In a two-stage planetary joint drive, this piece carries the three planets of the first stage and turns the sun of the second. The planets run on 6 mm h5 pins, 16.8 mm from the axis and 120° apart; they are 8 mm wide, and their near faces lie 0.2 mm above the carrier. The sun has 28 teeth of module 0.8, 20° pressure angle and +0.3 profile shift over its whole length, and ends flush with the carrier's upper face. There is 4.3 mm of height between the planets and a bronze thrust washer below, and 56 mm of diameter inside the ring gear. Peak torque is 56 N m before losses, in grease. We need 80 a year.

At 56 N m each pin pushes with 56 / 3 / 0.0168 = 1.1 kN, and it overhangs: the middle of the planet is 6.2 mm from the middle of the pin's seat. With only 4 mm of plate to hold it, the edge of the seat sees 46 + 430 = about 480 MPa. That leaves aluminium no margin, so the plate is 42CrMo4.

It is a turned disc, 46 mm across and 4 thick, which uses the height and leaves 0.3 mm free. The three pin holes are reamed to 5.97 mm for a press fit. For the sun I broach a hole in the shape of its own teeth, so that the sun needs no separate spline or key; 0.03 mm round the tips leaves room for glue. About 1.5 mm of steel remains between that hole and each pin. Six 6.5 mm holes stand between the pins.

The part in FreeCAD (millimetres):

```python
"""First carrier."""

import math
import FreeCAD as App
import Part
from FreeCAD import Vector

FIT = 0.03
MODULE, SHIFT, PRESSURE = 0.8, 0.3, 20
SUN_TEETH, PLANET_TEETH, PLANETS = (12, 28), (30, 22), (3, 5)
ORBIT = [MODULE * (sun + planet) / 2 for sun, planet in zip(SUN_TEETH, PLANET_TEETH)]
PIN_D = 6
SPIDER_T = 4
SPIDER_D = 46
UP = Vector(0, 0, 1)
DOWN = Vector(0, 0, -1)


def sin(degrees):
    return math.sin(math.radians(degrees))


def cos(degrees):
    return math.cos(math.radians(degrees))


def polar(radius, angle, z=0):
    return Vector(radius * cos(angle), radius * sin(angle), z)


def circle_of(radius, count, z, start=0):
    return [polar(radius, start + 360 * k / count, z) for k in range(count)]


def holes(d, depth, mouths):
    return [Part.makeCylinder(d / 2, depth, mouth, DOWN) for mouth in mouths]


def flank_angle(teeth, shift, thinner, radius):
    """Half the angle that an involute tooth takes at a radius."""
    pitch = MODULE * teeth / 2

    def involute(r):
        a = math.acos(min(pitch * cos(PRESSURE) / r, 1))
        return math.tan(a) - a

    thick = MODULE * (math.pi / 2 + 2 * shift * math.tan(math.radians(PRESSURE))) - thinner
    return math.degrees(thick / 2 / pitch + involute(pitch) - involute(radius))


def toothed(teeth, shift, z, thinner, root, tip):
    """A gear's outline, with a tooth on +x."""
    radii = (root, 0.6 * root + 0.4 * tip, tip)
    half = [flank_angle(teeth, shift, thinner, r) for r in radii]
    edges = []
    for k in range(teeth):
        at = 360 * k / teeth
        rise, fall = ([polar(r, at + way * a, z) for r, a in zip(radii, half)] for way in (-1, 1))
        gap = [polar(root, at + a, z) for a in (half[0], 180 / teeth, 360 / teeth - half[0])]
        for points in (rise, (rise[2], polar(tip, at, z), fall[2]), fall[::-1], gap):
            edges.append(Part.Arc(*points).toShape())
    return Part.Face(Part.Wire(edges))


def sun_spline(stage, z):
    """The broached hole that takes a sun's own teeth as a spline."""
    pitch = MODULE * SUN_TEETH[stage] / 2
    return toothed(SUN_TEETH[stage], SHIFT, z, 0, pitch + MODULE * (SHIFT - 0.9), pitch + MODULE * (SHIFT + 1) + FIT)


spider = Part.makeCylinder(SPIDER_D / 2, SPIDER_T)
spider = spider.cut(sun_spline(1, 0).extrude(UP * SPIDER_T))
spider = spider.cut(holes(PIN_D - FIT, SPIDER_T, circle_of(ORBIT[0], PLANETS[0], SPIDER_T)))
spider = spider.cut(holes(6.5, SPIDER_T, [p for start in (42, 78) for p in circle_of(ORBIT[0] + 0.7, PLANETS[0], SPIDER_T, start)]))

result = spider
Part.show(result)
```
